An encoder on the back of a servo motor needs a cover that keeps out sprayed coolant, carries the signal connector and comes off easily in a dealer's workshop. Measured from the shield face it lies on: a 101.9 mm pilot, 8 mm long, holds a 98 x 2 O-ring; four M5 threads lie on a 124 circle, at 45° to the connector. The encoder is 56 across and ends 45.5 behind the face; its 3.5 mm cable circles it at 38 mm radius. The connector stands radially, 29 behind the face, with its seat 54 from the axis: flange 26 square, tail 17.8 across and 4 long, M2.5 screws on a 19.8 square, and a 20 x 1.5 O-ring under the flange. There is room for 110 mm behind the face, and 3,000 are made a year.

A thin shell with lugs and a connector pad, 3,000 times a year, suits pressure die casting in A380 with 3 mm walls. Only the joint face, bore, pad, holes and notches are machined.

The bore is 102 mm and 8.5 mm deep, with a lead-in for the O-ring. Behind it the shell tapers, still clear of the cable, and ends in a 68 mm boss. The boss leaves 3 mm round the encoder and 6 mm behind it, so the cover is only 54.5 mm long.

The pad is nearly 7 mm thick. The connector's screws lie outside its O-ring, so their holes must be blind; drilled 5.1 mm deep, they leave at least 1 mm under the point.

A greased O-ring holds a cover fast. Two notches in the rim, 1.5 mm deep, take a lever. They stop 0.8 mm outside the bore's lead-in, so the sealing surface stays whole.

The part in build123d (millimetres):

```python
"""Encoder cover. Origin: the middle of the face that lies on the rear shield. The pad looks along +Y."""

from math import radians, tan
from build123d import *

FRAME = 192
HALF = FRAME / 2
BODY_LENGTH = 501
FLANGE_T = 17.5
DIE_STOCK, DIE_DRAFT = 0.6, 1  # on the pressure die castings
LEAD_IN = 1  # at bores, spigots and seats
HOUSING_L = 419
HOUSING_REAR_Z = -FLANGE_T - HOUSING_L
SIGNAL_TAP = (2.5, 2.05, 4.3, 5.1)  # blind, since it lies outside the O-ring
CLEARANCE = {2.5: 2.9, 5: 5.5, 8: 9}
DRILL_POINT = 140
REAR_T = 10
PILOT_D = 102
PILOT_L = 8
COVER_SCREW_CIRCLE = 124
COVER_Z = HOUSING_REAR_Z - REAR_T
COVER_L = BODY_LENGTH + COVER_Z
COVER_CONE = (52.5, 45.5, 44.5)  # radius at each end, length
COVER_WALL, COVER_LUG_T, COVER_BOSS_D = 3, 4.5, 68
COVER_BORE_L = PILOT_L + 0.5
COVER_NOTCH = (10, 1.5)  # two in the rim, to lever the cover off its O-ring: diameter, depth
COVER_NOTCH_LAND = 0.8  # they end this far outside the O-ring's lead-in
COVER_NOTCH_R = (PILOT_D + LEAD_IN + COVER_NOTCH[0]) / 2 + COVER_NOTCH_LAND
SIGNAL_DEPTH = 29
PAD_R, PAD_W, PAD_T = 54, 29, 7
SIGNAL_HOLES = 19.8
SIGNAL_BORE = 18


def outline(points, plane=Plane.XY):
    """A polygon; a third number rounds that corner."""
    with BuildSketch(plane) as shape:
        Polygon(*[p[:2] for p in points], align=None)
        for radius in {p[2] for p in points if len(p) > 2}:
            corners = [Vector(p[:2]) for p in points if p[2:] == (radius,)]
            fillet([v for v in shape.vertices() if any((Vector(v) - c).length < 1e-4 for c in corners)], radius)
    return shape.sketch


def half_section(points):
    """Half the section of a round piece, as (radius, z)."""
    return outline(points, Plane.XZ)


def four(x, y):
    return [(x, y), (-x, y), (-x, -y), (x, -y)]


def lean(depth, angle):
    return depth * tan(radians(angle))


def tapped_hole(thread, drill, thread_depth, drill_depth):
    """What drill and tap take away, down from z = 0."""
    point = drill / 2 / tan(radians(DRILL_POINT / 2))
    with BuildPart(mode=Mode.PRIVATE) as hole:
        revolve(half_section([(0, 0), (thread / 2, 0), (thread / 2, -thread_depth), (drill / 2, -thread_depth), (drill / 2, -drill_depth), (0, -drill_depth - point)]), Axis.Z)
    return hole.part


def encoder_cover_casting():
    s, w = DIE_STOCK, COVER_WALL
    wide, narrow, length = COVER_CONE
    collar, boss, mouth = PILOT_D / 2 + w + 0.5, COVER_BOSS_D / 2, PILOT_D / 2 - s
    with BuildPart() as casting:
        revolve(half_section([
            (0, s), (collar + 0.3, s), (collar, -COVER_BORE_L - 1, 2), (wide - 0.5, -COVER_BORE_L - w - 1, 2), (narrow, -length, 2.5),
            (boss + 0.5, -length, 1.5), (boss, -COVER_L, 3), (0, -COVER_L)]), Axis.Z)
        with BuildSketch(Plane.XY.offset(s)):  # lugs
            with PolarLocations(COVER_SCREW_CIRCLE / 2 - 4, 4, 45):
                SlotOverall(20, 12)
        extrude(amount=-COVER_LUG_T - s, taper=2 * DIE_DRAFT)
        with BuildSketch(Plane.XY.offset(s)):  # pad of the signal connector
            with Locations((0, PAD_R + s + lean(length, DIE_DRAFT))):
                RectangleRounded(PAD_W + 2 * lean(length, DIE_DRAFT), 30, 2, align=(Align.CENTER, Align.MAX))
        extrude(amount=-length - s, taper=DIE_DRAFT)
        revolve(half_section([
            (0, s), (mouth, s), (mouth - 0.4, -COVER_BORE_L + s), (wide - w, -COVER_BORE_L - 1), (narrow - w + 0.5, w - length, 1.5),
            (boss - w + 0.5, w - length, 3), (boss - w, w - COVER_L, 1.5), (0, w - COVER_L)]), Axis.Z, mode=Mode.SUBTRACT)
        with BuildSketch():
            with Locations((0, PAD_R - PAD_T + lean(length, DIE_DRAFT))):
                RectangleRounded(PAD_W - 2 * w + 2 * lean(length, DIE_DRAFT), 26, 2, align=(Align.CENTER, Align.MAX))
        extrude(amount=w - length, taper=DIE_DRAFT, mode=Mode.SUBTRACT)
    return casting.part


bore = PILOT_D / 2
pad = Plane(origin=(0, PAD_R, -SIGNAL_DEPTH), x_dir=(1, 0, 0), z_dir=(0, 1, 0))
with BuildPart() as cover:
    add(encoder_cover_casting())
    revolve(half_section([(0, 2), (HALF, 2), (HALF, 0), (bore + LEAD_IN / 2, 0), (bore, -LEAD_IN), (bore, -COVER_BORE_L), (0, -COVER_BORE_L)]), Axis.Z, mode=Mode.SUBTRACT)
    with BuildSketch(pad):
        Rectangle(PAD_W + 6, 2 * (SIGNAL_DEPTH + 2))
    extrude(amount=5, mode=Mode.SUBTRACT)
    with BuildSketch(pad):
        Circle(SIGNAL_BORE / 2)
    extrude(amount=-PAD_T - 1.5, mode=Mode.SUBTRACT)
    with Locations(*[pad.location * Pos(x, y) for x, y in four(SIGNAL_HOLES / 2, SIGNAL_HOLES / 2)]):
        add(tapped_hole(*SIGNAL_TAP), mode=Mode.SUBTRACT)
    with PolarLocations(COVER_SCREW_CIRCLE / 2, 4, 45):
        Hole(CLEARANCE[5] / 2)
    with BuildSketch():
        with PolarLocations(COVER_NOTCH_R, 2):
            Circle(COVER_NOTCH[0] / 2)
    extrude(amount=-COVER_NOTCH[1], mode=Mode.SUBTRACT)

result = cover.part
```
